In a screw feeder, M3 x 10 pan head screws (head 5.6 mm) hang by their heads. This part carries each one from the end of a shaking rail, sideways, to a drop hole.

Datum: the waiting screw's axis, on the face that the heads ride on; x right, y back.
- The rail comes from behind and ends at y = 3.7. It is 9.3 mm wide, its top 0.2 mm higher, its slot 3.3 mm; it shakes 0.3 mm each way.
- A slide 4.1 mm below moves 15 mm to the right. Its finger, 1.8 mm wide, stands up through this part to 2.5 mm above it; at rest it spans x = -8 to -3.
- Drop hole below: 6.1 mm, at x = 15, y = 0.
- Supports 4 mm below, with M3 threads at x = -18 and 40.5, y = -13 and 7.5.
- A guard over the heads needs an M3 thread at (15.5, -8).
- A cylinder fills the room left of x = -22; a panel stands at y = 16.
- 10,000 dry screws a shift; up to 68 N in a jam.

Ten thousand heads a shift rub on this face without oil, so it is stainless 420, hardened to 52 HRC along the track and ground on both faces. The blank is laser-cut; track and holes are milled, because the slot's flanks guide the shanks. The supports and the slide fix the thickness at 4 mm.

The track is 3.3 mm wide, 0.3 mm more than the shank. Its mouth flares toward the rail, so a screw that arrives a little off centre still enters. It then turns right and ends in a 6.1 mm hole with a 7 mm countersink, which leads the head in.

To the left runs a 2.3 mm slit, where the slide's finger rests with 0.25 mm of play a side. It is narrower than a shank, so no screw strays into it. A notch 12.4 mm wide leaves the rail free to shake. The plate measures 66 x 34.5 mm and is held by four screws. Its left edge lies at x = -21.5, 0.5 mm clear of the cylinder: hard against it, a blank cut 0.1 mm too long would push the track off the drop hole by as much. The gap also covers the 0.2 mm each way that the screw holes give for lining the plate up, and 1.8 mm of metal is left beside them.

The part in CadQuery (millimetres):

```python
"""Track plate. The heads ride on it: in from the rail, then sideways to the drop hole."""

import cadquery as cq

TRACK_GAP = 3.3  # passes the shank
FEED_BORE = 6.1  # passes the head
CLEAR = {1.6: 1.8, 2: 2.4, 2.5: 2.9, 3: 3.4, 4: 4.5}  # clearance holes
POCKET_Y = -16
ESC_BACK = -POCKET_Y
SLIDE_STROKE = 15
CHEEK_T = 8
CHEEK_X = (-18, 40.5)
TRACK_SCREW_Y = (-13, 7.5)
TRACK_T, TRACK_FRONT, FUNNEL_D = 4, -20, 7
TRACK_CORNER, TRACK_FLARE = 1.1, (0.5, 1)  # the lead-in from the rail: a side, and long
FINGER_X = -8
FINGER_W = 1.8
FINGER_PLAY = 0.25
SLIDE_Y = (-8.2, 3.2)
KEEPER_AT = (15.5, -8)
PUSHER_X = CHEEK_X[0] - CHEEK_T / 2
PUSHER_GAP = 0.5  # keeps the plate's edge clear of the cylinder
RAIL_ROOM = 5.2


def slab(xs, ys, corner):
    """A rectangle with round corners, as thick as the plate."""
    return (
        cq.Workplane("XY")
        .box(xs[1] - xs[0], ys[1] - ys[0], TRACK_T, centered=False)
        .translate((xs[0], ys[0], -TRACK_T))
        .edges("|Z")
        .fillet(corner)
    )


def prism(corners):
    """An outline of corners (x, y) or (x, y, radius), as thick as the plate."""
    body = cq.Workplane("XY").polyline([c[:2] for c in corners]).close().extrude(-TRACK_T)
    for x, y, radius in (c for c in corners if len(c) == 3):
        body = body.edges("|Z").edges(cq.selectors.NearestToPointSelector((x, y, -TRACK_T / 2))).fillet(radius)
    return body


def about(middle, size):
    return middle - size / 2, middle + size / 2


def track():
    """Corners (x, y, radius) of the shank's way, and of the slit that the slide's finger rests in."""
    side, slit, end = TRACK_GAP / 2, FINGER_W / 2 + FINGER_PLAY, FINGER_X - 1.5
    mouth = [(side, SLIDE_Y[1] - TRACK_FLARE[1]), (side + 2 * TRACK_FLARE[0], SLIDE_Y[1] + TRACK_FLARE[1])]
    return [*[(-x, y) for x, y in mouth[::-1]], (-side, slit), (end, slit, TRACK_CORNER), (end, -slit, TRACK_CORNER), (-side, -slit), (-slit, -side, TRACK_CORNER),
            (SLIDE_STROKE, -side), (SLIDE_STROKE, side), (side, side, 0.4), *mouth]


plate = (
    slab((PUSHER_X + PUSHER_GAP, CHEEK_X[1] + CHEEK_T / 2), (TRACK_FRONT, ESC_BACK - 1.5), 3)
    .cut(slab(about(0, 2 * RAIL_ROOM + 2), (SLIDE_Y[1], ESC_BACK + 2), 1.6))
    .cut(prism(track()))
)

result = (
    plate.faces(">Z")
    .workplane(origin=(0, 0, 0))
    .pushPoints([(SLIDE_STROKE, 0)])
    .cskHole(FEED_BORE, FUNNEL_D, 90)
    .faces(">Z")
    .workplane(origin=(0, 0, 0))
    .pushPoints([(x, y) for x in CHEEK_X for y in TRACK_SCREW_Y])
    .hole(CLEAR[3])
    .faces(">Z")
    .workplane(origin=(0, 0, 0))
    .pushPoints([KEEPER_AT])
    .hole(3)
)
```
